In a two-part mower, two sprung rods in the front part press on a beam of the rear part and keep its tail down. Design the rod; 600 a year. Lengths run toward the beam from the middle of its guide.

- Guide: two plain bushes, bore 16 mm, outer faces at ±33 mm.
- Spring: 30 mm inside, 41 mm outside. It starts at 19 mm and is 177 mm long with the machine level.
- Tip: a plastic cap, 34 mm long, with an M12 thread 20 mm deep. Its tip stands at 251 mm when level. A 6 mm thin nut locks it, and it must screw back 8 mm by hand.
- Rear end: a steel sleeve, 12.5 x 26 mm and 25 mm long, under an M12 lock nut, keeps the rod in.
- Travel: 55 mm in, 6 mm out.
- Force: 480 N level, 20° off the axis; 1,200 N fully in, 5° off it; friction of up to 0.3 in both.
- Wet and dusty.

The rod slides, guides a spring and bends. Fully in, the side force on the cap is 1200 × (0.09 + 0.3) = 468 N, acting 163 mm beyond the bush. That is 76 N m, or 190 MPa in a 16 mm stem. Level, 480 × (0.36 + 0.3) = 317 N acts 218 mm beyond the bush, which gives 69 N m.

The M12 at the collar is worse off. Fully in, the 468 N acts 50 mm beyond the collar's face: 23 N m, or 250 MPa at the thread's 9.85 mm root. Mild steel would yield there, and normalised C45, with some 305 MPa, leaves too little for a thread that is bent to and fro. So the rod is 42CrMo4, bought quenched and tempered (650 MPa in this size) and turned in one piece.

The stem is 15.95 mm and runs from -39 to 91 mm. Its rear shoulder is where the sleeve seats, which gives the 6 mm of outward travel. At 91 mm the rod thickens to 27 mm, which keeps the spring straight with 1.5 mm all round. This step's root would reach the bush after 56.5 mm, just past the working travel. Fully in, only 3 mm of thin stem stands outside the guide. A sharp root at the step would more than double the stem's 190 MPa there. A radius of 1.5 mm holds the peak to some 1.7 times, or 320 MPa, half the steel's 650 MPa, and still leaves 1.5 mm to the bush.

A 41 mm collar, 5 mm thick, takes the spring's end. Beyond it are 28 mm of M12: 12 mm in the cap, 6 mm for the nut and 10 mm for screwing back, of which the cap's thread allows 8 mm. A sharp root at the collar would raise the stress just where the rod carries its 250 MPa, so the M12 has a radius of 1 mm there; screwed back by 8 mm, the nut still stops 2 mm short of the collar. Bare steel would rust in the bushes, so the stem is hard-chromed, 0.02 mm thick, and ground to its 15.95 mm. Zinc protects the rest.

CAD program (FreeCAD, mm):

```python
"""Plunger."""

import math
import FreeCAD as App
import Part
from FreeCAD import Vector


def sin(degrees):
    return math.sin(math.radians(degrees))


def cos(degrees):
    return math.cos(math.radians(degrees))


PIN_D = 16
BOSS_LONG = 64
BUSH_FLANGE = 1
HITCH_X, HITCH_Z = -177, 130  # the hinge between the mower's two parts
PAD_TILT = 20
PAD_AHEAD = 40
PLUNGER_IN = 58
PLUNGER_OUT = 6
STEM_ROOT_R, THREAD_ROOT_R = 1.5, 1  # at the 27 mm step, clear of the bush; at the collar, clear of the nut when screwed back
PLUNGER_SLEEVE = (12.5, 26, 25)  # bore, outside, length: it keeps the plunger in
THRUST_D = 41
CAP_LONG = 34
CAP_DOME = 40
CAP_BACK = 10
CARRIER_Z = 263
BACK_CROSS_X = -425


def chamfered(outline):
    """A turned outline (diameter, z[, chamfer]) as points (radius, 0, z)."""
    corners, out = [Vector(p[0] / 2, 0, p[1]) for p in outline], []
    for k, p in enumerate(outline):
        near = (corners[k - 1], corners[(k + 1) % len(corners)]) if len(p) > 2 else ()
        out += [corners[k] + (q - corners[k]).normalize() * p[2] for q in near] or [corners[k]]
    return out


BUSHED_HALF, RAIL_UP = BOSS_LONG / 2 + BUSH_FLANGE, CARRIER_Z - HITCH_Z
CAP_TIP = HITCH_X + (RAIL_UP * sin(PAD_TILT) - PAD_AHEAD - CAP_DOME) / cos(PAD_TILT) + CAP_DOME - BACK_CROSS_X
COLLAR_Z = CAP_TIP - CAP_LONG - 6 - CAP_BACK
PLUNGER_NOSE, PLUNGER_TAIL = -BUSHED_HALF - PLUNGER_OUT, CAP_TIP - CAP_LONG + 12
PLUNGER_NUT = PLUNGER_NOSE - PLUNGER_SLEEVE[2]
PLUNGER = [(0, PLUNGER_NUT - 17.5), (12, PLUNGER_NUT - 17.5, 1.2), (12, PLUNGER_NOSE), (PIN_D - 0.05, PLUNGER_NOSE, 0.3), (PIN_D - 0.05, BUSHED_HALF + PLUNGER_IN),
           (27, BUSHED_HALF + PLUNGER_IN, 1.5), (27, COLLAR_Z - 5), (THRUST_D, COLLAR_Z - 5, 0.5), (THRUST_D, COLLAR_Z, 0.5), (12, COLLAR_Z), (12, PLUNGER_TAIL, 1.2), (0, PLUNGER_TAIL)]

points = chamfered(PLUNGER)
profile = Part.Face(Part.makePolygon(points + points[:1]))
body = profile.revolve(Vector(0, 0, 0), Vector(0, 0, 1), 360)
for z, r in ((BUSHED_HALF + PLUNGER_IN, STEM_ROOT_R), (COLLAR_Z, THREAD_ROOT_R)):  # the smallest circle at each step is its root
    circles = [e for e in body.Edges if isinstance(e.Curve, Part.Circle) and abs(e.CenterOfMass.z - z) < 0.1]
    body = body.makeFillet(r, [min(circles, key=lambda e: e.Curve.Radius)])

result = body
Part.show(result)
```
